This is the half of a toy robot's left shin that faces the other leg. Datum: the ankle axis at the leg's middle plane, where the two shin halves meet.

- Knee axis: 34 mm up, 8 mm forward. The thigh's tongue reaches 9.5 mm from the plane and has an 8.45 mm bore. From 38 mm up, the thigh's side stands 16 to 17.5 mm from the plane, with a recess of 9.5 mm radius round the knee axis, down to the tongue.
- Ankle: the foot's bore widens from 8.5 to 8.6 mm between 19.6 and 23.7 mm from the plane. Outside it is a recess of 19.3 mm radius.
- The outer half has 4.6 mm spigots, 1 mm high. The knee's boss ends 1.8 mm past the plane, on this side; the ankle's ends 10 mm short of it.
- A tension spring, 5.5 mm across and pulling 9 N, hangs on the outer half's 2.8 mm peg, 14 mm forward and 18 mm up. Support the peg's free end.
- Leave room for a 3 mm link in the middle and two 0.9 mm wires.
- Hide the gap behind the foot's instep, while the foot tilts 15° either way.
- 30 N fore and aft at the foot. Yearly need: 100,000.

Both pivots can be moulded into the shell, which saves two pins a leg. ABS with 1.8 mm walls, injection moulded and parted on the middle plane, gives journals that point straight along the pull.

The ankle journal starts at 8.4 mm and narrows by 0.7° a side. It runs right across the plane to meet the outer half 10 mm beyond. The foot's bore tapers the same way, so the play stays near 0.24 mm. The knee journal is 8 mm at its tip.

One 2.6 mm screw goes down the inside of each journal, so the pivots also clamp the halves together, and the heads are sunk on the leg's inner side. A disc of 19 mm radius covers the foot's bearing, and a smaller cap covers the knee. Under that cap, a hollow 16.3 mm deep would leave a floor 4.1 mm thick, 2.3 mm more than the walls, which would show sink marks and slow the moulding. So the hollow goes 2.3 mm deeper round the knee journal, between 4.2 and 6.1 mm radius, which leaves 1.8 mm. Below the knee it slopes back along the cap's bevelled edge.

A 5 mm post, bored 2.96 mm, takes the end of the spring's peg, which is then held on both sides. A curved cuff centred on the ankle hides the gap behind the instep as the foot tilts.

The model, in build123d:

```python
"""Left shin inner. x runs from the leg's middle plane, with the other leg toward -x; the front is toward -y, and z is the height over the floor.
The brief's datum, the ankle axis, lies at y 7, z 34. Places are (y, z). The half is built on the +x side and mirrored at the end."""

import math
from functools import cache
from build123d import *

WALL = 1.8
FLOOR = 1.4
DRAFT, SHELL_DRAFT, PIN_DRAFT = 1.0, 1.5, 0.7
PLAY = 0.3
FAR = 60  # beyond any shell's wall
BIG = dict(d=2.6, long=8, head=4.9, high=2.16, pilot=2.0, clear=2.9, boss=5.6, spigot=4.6, bore=5.4, tube=8.0)
SPIGOT_HIGH = 1.0
PILOT_DEPTH = 8
LEAD = 0.3
KNEE = (-1, 68)
ANKLE = (7, 34)
LINK_THICK = 3.0
ANKLE_SPRING = dict(wire=0.6, outer=5.5, active_coils=14, free_length=17, fitted_length=28.3)
SPRING_PEGS = ((-7, 52), (1.5, 22))
SPRING_PEG = 2.8
SHIN = [(45.3, -11, 24, 22, 0.85), (55, -14, 19.5, 19, 0.88), (64.6, -15.5, 15.5, 17.6, 0.9)]  # z, front, back, half width, fullness
SHIN_SOLE, SHIN_TOP, SHIN_MOUTH, SHIN_CHEEK = 46.6, 63.7, 61, [(-10.6, 66), (-8.6, 60), (-4, 53), (7, 54), (8.8, 66)]
SHIN_CUFF, CUFF_SPAN = [(20, 0), (22.5, 0), (19.4, 24.3), (17.6, 24.3)], (130, 159)  # it closes the gap behind the instep: radius about the ankle and x; bearings
KNEE_BARREL, KNEE_CAP, KNEE_X, KNEE_TIP = 7.8, 9, (9.8, 18.1, 20.4), (-4, 81)
ANKLE_DISC, ANKLE_X, JOURNAL, ANKLE_MEET = (19, 15), (24, 27.5), 8, 10
SIDE = Plane.YZ
TOP = Plane.XY


def tan(degrees):
    return math.tan(math.radians(degrees))


def polar(centre, radius, degrees):
    return (centre[0] + radius * math.cos(math.radians(degrees)), centre[1] + radius * math.sin(math.radians(degrees)))


def bearing(a, b):
    return math.degrees(math.atan2(b[1] - a[1], b[0] - a[0]))


def rect(u0, u1, v0, v1):
    return [(u0, v0), (u1, v0), (u1, v1), (u0, v1)]


def bar(a, b, wide, past=0.0):
    """A rectangle from a to b that runs on past both."""
    way = bearing(a, b)
    a, b = polar(a, -past, way), polar(b, past, way)
    return [polar(p, wide / 2, way + turn) for p, turn in ((a, -90), (b, -90), (b, 90), (a, 90))]


def sketch(points, inset=0.0, r=0.0, height=0.0):
    """The edges of a polygon, moved inward by inset; a corner is rounded by its third number, or by r."""
    if sum(a[0] * b[1] - a[1] * b[0] for a, b in zip(points, [*points[1:], points[0]])) < 0:
        points = points[::-1]
    spots, bends = [Vector(p[0], p[1], height) for p in points], []
    for k, p in enumerate(spots):
        a, b = (p - spots[k - 1]).normalized(), (spots[(k + 1) % len(spots)] - p).normalized()
        turn = math.atan2(a.cross(b).Z, a.dot(b))
        p = p + Vector(-a.Y - b.Y, a.X + b.X) * (inset / (1 + a.dot(b)))
        radius = (points[k][2] if len(points[k]) > 2 else r) * (abs(turn) > 1e-3)
        radius = radius and max(radius - inset * math.copysign(1, turn), 0.2)
        reach = radius * abs(math.tan(turn / 2))
        bends.append((p - a * reach, a, p + b * reach, radius))
    edges = []
    for (start, way, end, radius), after in zip(bends, [*bends[1:], bends[0]]):
        edges += [Edge.make_tangent_arc(start, way, end)] if radius else []
        edges += [Edge.make_line(end, after[0])] if (after[0] - end).length > 1e-6 else []
    return edges


def flank(a, b):
    """The face between an edge and its like on the next level."""
    if a.geom_type == GeomType.LINE:
        return Face(Wire.make_polygon([a @ 0, a @ 1, b @ 1, b @ 0]))
    return Face.make_surface_from_curves(a, b)


def closed(faces):
    """The solid within these faces; if it comes out inside out, they are turned over or taken in reverse order."""
    over = [-face for face in faces]
    solids = (Solid(Shell(skin)) for skin in (faces, over, faces[::-1], over[::-1]))
    return next(solid for solid in solids if solid.volume > 0)


def pad(plane, points, *levels, r=0.0, edge=0.0):
    """An outline lofted through levels (height, inset); edge rounds the last one."""
    rings = [sketch(points, inset, r, height) for height, inset in levels]
    solid = closed([Face(Wire(rings[0])), Face(Wire(rings[-1])), *(flank(a, b) for low, high in zip(rings, rings[1:]) for a, b in zip(low, high))])
    if edge:
        solid = solid.fillet(edge, solid.edges().filter_by_position(Axis.Z, levels[-1][0] - 1e-3, levels[-1][0] + 1e-3))
    return plane.location * solid


def prism(plane, points, start, end, draft=DRAFT, inset=0.0, r=0.0, edge=0.0):
    """An outline extruded from start to end, narrowing by draft."""
    return pad(plane, points, (start, inset), (end, inset + abs(end - start) * tan(draft)), r=r, edge=edge)


def turned(plane, at, profile):
    """A profile (radius, height; a third number rounds that corner) revolved about the plane's normal."""
    face = Plane.XZ.location * Face(Wire(sketch(profile)))
    return plane.location * Pos(at) * Solid.revolve(face, 360, Axis.Z)


def post(plane, at, d, start, end, draft=0.0, lead=0.0):
    """A round post of diameter d at start, narrowing by draft toward end, where lead chamfers it."""
    tip, back = d / 2 - abs(end - start) * tan(draft), math.copysign(lead, end - start)
    return turned(plane, at, [(0, start), (d / 2, start), *([(tip, end - back)] if lead else []), (tip - lead, end), (0, end)])


def bore(d, start, end, at=(0, 0), plane=TOP):
    """A straight hole with a lead-in at start."""
    way = math.copysign(1, end - start)
    return turned(plane, at, [(0, start - way), (d / 2 + LEAD, start - way), (d / 2 + LEAD, start), (d / 2, start + way * LEAD), (d / 2, end), (0, end)])


def slopes(values, steps):
    """Rates at each row of a curve that passes through all rows and never overshoots them."""
    rates = [(b - a) / h for a, b, h in zip(values, values[1:], steps)]
    return [rates[0], *(2 * p * q / (p + q) if p * q > 0 else 0 for p, q in zip(rates, rates[1:])), rates[-1]]


def body(at, rows, wall=0.0, ends=("round", "round"), side=1):
    """Half a sculpted link, lofted along the x of plane at and standing on that plane, which is its parting.
    A row is (x, from y, to y, height, fullness at from, fullness at to, place of the crest); fullness 0.55 is an ellipse and 1 nearly square.
    With wall it is the room inside (negative: a layer outside). An end is "round", "flat" or "open"."""
    rows = [(*r[:5], r[5] if len(r) > 5 else r[4], r[6] if len(r) > 6 else 0.5) for r in rows]
    steps = [math.hypot(b[0] - a[0], max(abs(b[i] - a[i]) for i in (1, 2, 3))) for a, b in zip(rows, rows[1:])]
    run = slopes([r[0] for r in rows], steps)
    rates = [slopes([r[i] for r in rows], steps) for i in (1, 2, 3)]
    nets, lean, last = [], tan(SHELL_DRAFT), len(rows) - 1
    for k, (x, y0, y1, high, full0, full1, crest) in enumerate(rows):
        end, keys = {0: ends[0], last: ends[1]}.get(k), []
        for value, rate, inward in zip((y0, y1, high), rates, (1, -1, -1)):
            length = math.hypot(run[k], rate[k])
            along, across = (-rate[k] / length * inward, run[k] / length * inward) if end != "round" else (0, inward * 0.2)
            if end:
                along = (1 if k == 0 else -1) * (-1 if end == "open" else 1)
            keys.append((x + wall * along, value + wall * across))
        (x0, y0), (x1, y1), (xc, high) = keys
        yc, tilt = y0 + (y1 - y0) * crest, lean * (1 - 2 * (x - rows[0][0]) / (rows[-1][0] - rows[0][0]))
        net = [(x0, y0, 0), (x0, y0 + lean * full0 * high, full0 * high), (xc, yc + (y0 + lean * high - yc) * full0, high), (xc, yc, high),
            (xc, yc + (y1 - lean * high - yc) * full1, high), (x1, y1 - lean * full1 * high, full1 * high), (x1, y1, 0)]
        nets.append([Vector(u + tilt * w, v, side * w) for u, v, w in net])
    ways = [[Vector(*w) for w in zip(*(slopes([tuple(n[j])[i] for n in nets], steps) for i in range(3)))] for j in range(7)]
    for k, end in ((0, ends[0]), (last, ends[1])):
        for way in ways if end == "round" else ():
            way[k] = Vector(way[k].X * 0.15, way[k].Y * 1.7, way[k].Z * 1.7)
    faces = [Face.make_bezier_surface([[nets[k][j], nets[k][j] + ways[j][k] * (h / 3), nets[k + 1][j] - ways[j][k + 1] * (h / 3), nets[k + 1][j]] for j in quarter])
        for k, h in enumerate(steps) for quarter in (range(4), range(3, 7))]
    rims = [Edge.make_bezier(nets[k][j], nets[k][j] + ways[j][k] * (h / 3), nets[k + 1][j] - ways[j][k + 1] * (h / 3), nets[k + 1][j]) for k, h in enumerate(steps)
        for j in (0, 6)]
    for net in (nets[0], nets[-1]):
        rims.append(Edge.make_line(net[0], net[6]))
        faces.append(Face(Wire([Edge.make_bezier(*net[:4]), Edge.make_bezier(*net[3:]), rims[-1]])))
    return at.location * closed([*faces, Face(Wire(rims))])


def fuse(*solids):
    """Adds features to the piece being built."""
    add(list(solids))


def cut(*solids):
    add(list(solids), mode=Mode.SUBTRACT)


def hollow(room, *standing):
    """Cuts the room out of the piece being built, and leaves these ribs and bosses standing in it."""
    cut(room.cut(*standing) if standing else room)


def depth_to(room, plane, at, side):
    """How high the room is over a point of the parting."""
    line = Axis(plane.from_local_coords((*at, side * FAR)), plane.z_dir * -side)
    return max(abs(plane.to_local_coords(point).Z) for point, _ in room.find_intersection_points(line))


def pilot(plane, at, start, end, screw, deepest=PILOT_DEPTH):
    """A cored hole for a screw's thread, with a lead-in."""
    way, r = math.copysign(1, end - start), screw["pilot"] / 2
    end = start + way * min(abs(end - start), deepest * screw["pilot"])
    return turned(plane, at, [(0, start - way), (r + 0.3, start - way), (r + 0.3, start), (r + 0.05, start + way * 0.3),
        (r + 0.05 - abs(end - start) * tan(PIN_DRAFT), end), (0, end)])


def sunk_hole(plane, at, meet, side, s):
    socket, seat = (s["spigot"] + 0.2) / 2, SPIGOT_HIGH + FLOOR
    steps = [(0, -1), (socket, -1), (socket, SPIGOT_HIGH), (s["clear"] / 2, SPIGOT_HIGH), (s["clear"] / 2, seat), (s["bore"] / 2, seat),
        (s["bore"] / 2 + FAR * tan(PIN_DRAFT), FAR), (0, FAR)]
    return turned(plane, at, [(r, meet + side * h) for r, h in steps])


UPRIGHT_X = Plane((0, 0, 0), x_dir=(0, 0, 1), z_dir=(-1, 0, 0))  # rows along z, across y


def notch(plane, points, side=1, r=0.0, end=FAR):
    """A cut in the rim of a half shell, which widens toward the parting."""
    return prism(plane, points, -side * 0.01, side * end, PIN_DRAFT, r=r)


def peg_posts(pegs, inner):
    """Posts that stand on the wall of a half; pegs are (place, diameter, half the gap between the two posts)."""
    return [post(SIDE, at, d + (2.2 if inner else 1.0), gap, FAR, -0.52) for at, d, gap in pegs]


def bridge_posts(pegs, inner, room):
    """The outer half's pegs cross the gap into the inner half's posts."""
    if inner:
        cut(*(bore(d + 0.16, gap, gap + 3, at, SIDE).fuse(post(SIDE, at, d, gap, min(depth_to(room, SIDE, at, 1) - 2, ANKLE_X[0] - 4), PIN_DRAFT)) for at, d, gap in pegs))
    else:
        fuse(*(post(SIDE, at, d + 0.08, gap + 1, -gap - 2.6, 0.52, LEAD) for at, d, gap in pegs))
        cut(*(post(SIDE, at, d - 2, -gap - 3, gap + 7, 0.52) for at, d, gap in pegs if d > 3))


@cache
def shin_half(inner):
    (barrel_x, cap_x, out_x), (disc_r, face_r), (disc_x, face_x) = KNEE_X, ANKLE_DISC, ANKLE_X
    pegs = [(SPRING_PEGS[0], SPRING_PEG, ANKLE_SPRING["outer"] / 2 + PLAY)]
    with BuildPart() as p:
        teardrop = [(*polar(KNEE, KNEE_CAP / math.cos(math.radians(30)), a), KNEE_CAP)
            for a in (165, 225, 285, 345)] + [(*polar(KNEE, KNEE_CAP / math.cos(math.radians(30)), 45), KNEE_CAP), (*KNEE_TIP, 2)]
        cone = turned(SIDE, ANKLE, [(0, 15), (disc_r + 0.2, 15), (disc_r, disc_x + 0.6), (face_r, face_x), (face_r - 1.4, face_x), (face_r - 1.9, face_x - 0.7),
            (0, face_x - 0.7)])
        fuse(body(UPRIGHT_X, SHIN, 0, ("flat", "flat"), -1), cone, prism(SIDE, SHIN_CHEEK, 14, cap_x + 0.6, r=1.5))
        sole = [(-30, 0), (40, 0), (40, SHIN_SOLE), (-6.6, SHIN_SOLE), (-8.6, SHIN[0][0] - 1.3), (-30, SHIN[0][0] - 1.3)]
        cut(notch(SIDE, sole, end=disc_x), notch(SIDE, rect(-20, 20, SHIN_TOP, 80)))
        fuse(turned(SIDE, ANKLE, SHIN_CUFF) & prism(SIDE, [ANKLE, *(polar(ANKLE, 30, way) for way in CUFF_SPAN)], 0, 30, -DRAFT))
        fuse(post(SIDE, KNEE, 2 * KNEE_BARREL, barrel_x, cap_x + 0.5, -PIN_DRAFT))
        fuse(pad(SIDE, teardrop, (cap_x, 0), (cap_x + 1, 0.02), (out_x, 2)))
        fuse(prism(SIDE, bar(polar(ANKLE, 13.4, 115), polar(ANKLE, 13.4, 295), 1.8), face_x - 1, face_x - 0.05))
        room = body(UPRIGHT_X, SHIN, WALL, ("open", "flat"),
            -1).fuse(prism(SIDE, [(*p[:2], 6.3 if p[1] > KNEE[1] else 0) for p in rect(KNEE[0] - 6.4, KNEE[0] + 6.4, 58, KNEE[1] + 6.4)], 0, cap_x - 1.8, PIN_DRAFT),
            post(SIDE, ANKLE, 2 * disc_r - 4, 0, disc_x + 0.9, DRAFT))
        gap, meet = LINK_THICK / 2 + PLAY, -ANKLE_MEET if inner else ANKLE_MEET
        hollow(room, *peg_posts(pegs, inner))
        bridge_posts(pegs, inner, room)
        cut(notch(SIDE, rect(-20, 20, SHIN_MOUTH, 70), end=barrel_x))
        fuse(post(SIDE, ANKLE, JOURNAL + 0.4, disc_x + 1.2, meet, PIN_DRAFT), post(SIDE, KNEE, JOURNAL, gap, cap_x - 1, -PIN_DRAFT))
        if inner:
            # Under the knee's cap the hollow goes on round the journal, until the floor is as thick as the walls
            deep = turned(SIDE, KNEE, [(JOURNAL / 2 + 0.2, cap_x - 2), (KNEE_CAP, cap_x - 2), (6.2, out_x - WALL), (JOURNAL / 2 + 0.23, out_x - WALL)])
            cut(sunk_hole(SIDE, ANKLE, meet, 1, BIG), sunk_hole(SIDE, KNEE, gap, 1, BIG),
                deep & prism(SIDE, rect(KNEE[0] - 6.3, KNEE[0] + 6.3, 58.3, KNEE[1] + 6.3), 0, out_x, PIN_DRAFT, r=6.2))
        else:
            fuse(post(SIDE, ANKLE, BIG["spigot"], meet + 0.5, meet - SPIGOT_HIGH, DRAFT),
                turned(SIDE, KNEE, [(0, gap + 0.5), (BIG["boss"] / 2, gap + 0.5), (BIG["boss"] / 2 - 0.04, -gap), (BIG["spigot"] / 2, -gap),
                (BIG["spigot"] / 2, -gap - SPIGOT_HIGH), (0, -gap - SPIGOT_HIGH)]))
            cut(pilot(SIDE, ANKLE, meet - SPIGOT_HIGH, disc_x + 0.8, BIG), pilot(SIDE, KNEE, -gap - SPIGOT_HIGH, cap_x, BIG, 11),
                turned(SIDE, KNEE, [(4, out_x - 0.6), (5.4, out_x - 0.6), (5.6, out_x + 1), (3.8, out_x + 1)]))
    return p.part


part = shin_half(True)

with BuildPart() as p:
    add(part)
    mirror(about=Plane.YZ, mode=Mode.REPLACE)

result = p.part
```
